Behind the window of a weatherproof camera pod, a camera must stand on something that comes out together with the window's ring. The datum is the ring's rear face and the window's axis.

- Ring: two M3 threads in its rear face, 14 mm to each side and 34 mm below the axis.
- Camera: its underside is 24 mm below the axis, with M3 threads on the centre line, 25 and 55 mm behind the datum.
- Two cameras must fit: 48 × 52 × 76 mm with 0.28 kg, and 44 × 48 × 56 mm with 0.16 kg. Their bodies begin 12 mm behind the datum, and their lenses, up to 40 mm across, reach forward into the ring.
- Ring, camera and this part go in together through an 88 mm round mouth.
- The pod tilts 90 degrees up and down and meets jolts of 10 g. It is dry inside.
- 240 a year.

One bend is enough: a short flange against the ring and a tray under the camera. It is cut by laser from 1.9 mm 5052-H32, an alloy that bends tightly without cracking, and tumbled to take off the burrs near the cables.

The round mouth sets the width. The flange's lower corners lie 39 mm below the axis, so at 38 mm wide they are 43.4 mm from it, just inside the mouth's 44 mm.

The tray is 70 mm long, which supports both screws with 15 mm to spare; the longer camera simply overhangs it. At 10 g the heavier camera pulls with 27 N, about 50 mm behind the flange. Across the fold that is 1,370 N mm on 23 mm³, or 60 MPa, well below yield.

All four holes are 3.4 mm, so the M3 screws have a little play and the camera can be squared to its window from side to side before they are tightened. Up and down, the angle of the fold sets it.

The model, in CadQuery:

```python
"""Camera sled: the camera stands on it, behind the window.

z runs forward along the window's axis, y up; the ring's rear face lies at z = -BEZEL_SPIGOT, 8 mm behind the origin.
"""

import cadquery as cq

BEZEL_SPIGOT = 8
SLED_Z, SLED_W, SLED_L, SLED_T, SLED_SCREWS = -31, 38, 70, 1.9, (25, 55)
CLEAR = {3: 3.4, 4: 4.5, 5: 5.5, 6: 6.6, 8: 9}
SIDES = (-1, 1)

SLED_HOLES = [(s * 14, SLED_Z - 3) for s in SIDES]

back = -BEZEL_SPIGOT
top, foot = SLED_Z + 7, SLED_Z - 8
bend = 2 * SLED_T  # outer radius; the inner one is SLED_T

sled = (
    cq.Workplane("YZ")
    .moveTo(top, back - SLED_L)
    .lineTo(top, back - bend)
    .tangentArcPoint((top - bend, back), relative=False)
    .lineTo(foot, back)
    .lineTo(foot, back - SLED_T)
    .lineTo(top - bend, back - SLED_T)
    .tangentArcPoint((top - SLED_T, back - bend), relative=False)
    .lineTo(top - SLED_T, back - SLED_L)
    .close()
    .extrude(SLED_W / 2, both=True)
)

flange_holes = (
    cq.Workplane("XY", origin=(0, 0, back))
    .pushPoints(SLED_HOLES)
    .circle(CLEAR[3] / 2)
    .extrude(-3)
)
camera_holes = (
    cq.Workplane("XZ", origin=(0, top, 0))
    .pushPoints([(0, back - z) for z in SLED_SCREWS])
    .circle(CLEAR[3] / 2)
    .extrude(3)
)

result = sled.cut(flange_holes).cut(camera_holes)
```
